Four lift batteries, 10.2 kg together, stand side by side in the nose of a survey drone. Your part holds them down and must come off quickly for a battery change.

Datum is the middle of the battery block, x across and y along. Four posts with M4 threads stand at x ±134, y ±55 mm, and their tops are 5 mm above the batteries. A foam pad 234 mm long in x, 18 mm wide and 7 mm thick gets bonded under your part on the line y = 0 and fills that gap. At 3.8 g the batteries push up with 380 N.

The bay is dry, but there are bare battery studs nearby during a change, so a dropped part mustn't short them. The opening above is 320 mm wide. 40 a year.

It is a beam across 268 mm between posts, loaded through the pad, and it must not conduct. Varnished birch plywood, 9 mm thick and laser-cut, does both.

The outline is 290 × 134 mm, which leaves 11 mm or more from each screw's centre to the edge. Two slots of 214 × 30 mm take out weight and leave a 48 mm strip over the pad. With 380 N spread over 234 mm, the moment is 14.3 N m. If that strip took it all, it would see 14,300 / 648 = 22 MPa, about half of what birch plywood bears.

Four drilled 4.5 mm holes take the M4 screws. The 7 mm pad is squeezed to 5 mm as the clamp comes down on the posts, so the posts set the pressure and not the fitter.

The part in FreeCAD (millimetres):

```python
"""Battery clamp."""

import FreeCAD as App
import Part
from FreeCAD import Vector

BULKHEAD_PLY = 9
PACK, PACK_Y, PACKS, PACK_GAP = (61, 206, 91), -800, 4, 5  # foam fills the gap on every side, and takes up the packs' tolerance
POST_AF = 8
SEPARATOR_GAP = 2
PACK_X = [(k - (PACKS - 1) / 2) * (PACK[0] + SEPARATOR_GAP) for k in range(PACKS)]
PACK_POSTS = [(s * (PACK_X[-1] + (PACK[0] + POST_AF) / 2 + PACK_GAP), PACK_Y + y) for s in (-1, 1) for y in (-55, 55)]


def slot(length, width, y):
    r = width / 2
    x = length / 2 - r
    wire = Part.Wire([
        Part.LineSegment(Vector(-x, y - r, 0), Vector(x, y - r, 0)).toShape(),
        Part.Arc(Vector(x, y - r, 0), Vector(x + r, y, 0), Vector(x, y + r, 0)).toShape(),
        Part.LineSegment(Vector(x, y + r, 0), Vector(-x, y + r, 0)).toShape(),
        Part.Arc(Vector(-x, y + r, 0), Vector(-x - r, y, 0), Vector(-x, y - r, 0)).toShape(),
    ])
    return Part.Face(wire).extrude(Vector(0, 0, BULKHEAD_PLY))


TRAY_W = 2 * PACK_POSTS[-1][0] + 16

clamp = Part.makeBox(TRAY_W + 6, 134, BULKHEAD_PLY, Vector(-(TRAY_W + 6) / 2, -134 / 2, 0))
corners = [e for e in clamp.Edges if e.BoundBox.ZLength > BULKHEAD_PLY / 2]
clamp = clamp.makeFillet(12, corners)

holes = [Part.makeCylinder(4.5 / 2, BULKHEAD_PLY, Vector(x, y - PACK_Y, 0)) for x, y in PACK_POSTS]
slots = [slot(TRAY_W - 70, 30, y) for y in (-78 / 2, 78 / 2)]
clamp = clamp.cut(holes + slots)

result = clamp
Part.show(result)
```
